Covers the left screen hinge on a console drawer and holds a lamp for the keys. Origin: hinge axis at the drawer's middle; x to the left, y rearward, z up.

- M3 threads in supports whose tops are at z 6.5: (138.5, 4) and (205, 19). The screws are M3x4 with undercut flat heads, 5 mm across.
- Hinge barrel: 12 mm across, with its stop x 154 to 195.5. Its bracket reaches z 6 at x 195.5 to 198.
- The lid's arm turns outboard of x 198.5; keep that clear ahead of y 10.
- The lid's lower edge sweeps 19.5 mm from the axis, from straight ahead to 112.5 degrees. A tongue of the lid moves inside x 100.
- Deck surface: z -14.5. The next rack unit starts at z 9. The frame limits x to 216.
- Lamp at x 124, facing the keys: opening 21.2 x 10 mm, in a flat field of 25 x 14.
- Hands touch it; 3,000 a year.

What shapes the cover is the lid's edge, which sweeps past 19.5 mm from the axis. A vertical front wall rising from the cover's lower edge would have its rounded top corner 19.7 mm out and be struck. Leaning the front back by 20 degrees brings that corner in to 14.2 mm. The sloped face is 19 mm long, enough for the lamp's flat field, and its lower edge ends just under 4 mm above the deck.

The top is at z 7.5, which leaves 0.5 mm between the 1 mm sheet and the hinge barrel. The main cover runs from x 104 to 197.5, between the lid's tongue and its arm. Only a rear strip, from y 13 back, goes on to x 214 to reach the outer screw behind the arm. A cheek 9.8 mm wide is folded down at the inner end.

Both screws are countersunk, so nothing stands up under the next unit. Steel sheet, turret-punched and folded, needs no tool of its own at this volume. It is tumbled, because hands touch its edges, then powder-coated.

The part in CadQuery (millimetres):

```python
"""Left hinge cover, in the drawer's coordinates.

Here x runs to the right, so the cover lies at negative x; the hinge axis is at y -12, z 35.
"""

from math import cos, radians, sin
import cadquery as cq

SHEET = 1
BEND = 1
HEAD_D = 5
CLEAR_D = 3.6
PAN_REAR = 15
RIM_Z = 26
AXIS_Y = -12
ARM_IN = 198.5
HOOD_X, HOOD_Z, HOOD_Y, HOOD_SLOPE, HOOD_FACE = (104, 214), 42.5, -24.3, 20, 19
HOOD_SCREWS = [(138.5, -8), (205, 7)]
LAMP_X = -124
LAMP_CUP = (10.5, 3.9)
HOOD = cq.Plane(
    origin=(0, HOOD_Y, HOOD_Z),
    xDir=(1, 0, 0),
    normal=(0, -cos(radians(HOOD_SLOPE)), sin(radians(HOOD_SLOPE))),
)


def bend(strip, outer, inner):
    """Round a fold, given the middles of its outer and inner edges."""
    return (
        strip.edges(cq.selectors.NearestToPointSelector(inner)).fillet(BEND)
        .edges(cq.selectors.NearestToPointSelector(outer)).fillet(BEND + SHEET)
    )


# top and sloping front
c, s = cos(radians(HOOD_SLOPE)), sin(radians(HOOD_SLOPE))
foot = (HOOD_Y - HOOD_FACE * s, HOOD_Z - HOOD_FACE * c)
inner_y = HOOD_Y + SHEET * c / (1 + s)
mid_x = -(HOOD_X[0] + ARM_IN - 1) / 2
hood = (
    cq.Workplane("YZ", origin=(1 - ARM_IN, 0, 0))
    .polyline([
        (PAN_REAR, HOOD_Z),
        (HOOD_Y, HOOD_Z),
        foot,
        (foot[0] + SHEET * c, foot[1] - SHEET * s),
        (inner_y, HOOD_Z - SHEET),
        (PAN_REAR, HOOD_Z - SHEET),
    ])
    .close()
    .extrude(ARM_IN - 1 - HOOD_X[0])
)
hood = bend(hood, (mid_x, HOOD_Y, HOOD_Z), (mid_x, inner_y, HOOD_Z - SHEET))

# rear strip, out to the far end
strip = (
    cq.Workplane("XY", origin=(-HOOD_X[1], 1, HOOD_Z - SHEET))
    .box(HOOD_X[1] - HOOD_X[0], PAN_REAR - 1, SHEET, centered=False)
)

# countersunk holes
hood = (
    hood.union(strip)
    .copyWorkplane(cq.Workplane("XY", origin=(0, 0, HOOD_Z)))
    .pushPoints([(-x, y) for x, y in HOOD_SCREWS])
    .cskHole(CLEAR_D, HEAD_D, 90, depth=SHEET)
)

# folded side flange
side_x = 2 - HOOD_X[0]
side_y = (HOOD_Y + 2.5, AXIS_Y)
mid_y = sum(side_y) / 2
side = (
    cq.Workplane("XZ", origin=(0, side_y[1], 0))
    .polyline([
        (side_x, RIM_Z),
        (side_x, HOOD_Z),
        (-HOOD_X[0] - 5, HOOD_Z),
        (-HOOD_X[0] - 5, HOOD_Z - SHEET),
        (side_x - SHEET, HOOD_Z - SHEET),
        (side_x - SHEET, RIM_Z),
    ])
    .close()
    .extrude(side_y[1] - side_y[0])
)
side = bend(side, (side_x, mid_y, HOOD_Z), (side_x - SHEET, mid_y, HOOD_Z - SHEET))

# opening in the middle of the front
opening = cq.Workplane(HOOD).center(LAMP_X, -10).box(2 * LAMP_CUP[0] + 0.2, 10, 3)

result = hood.union(side).cut(opening)
```
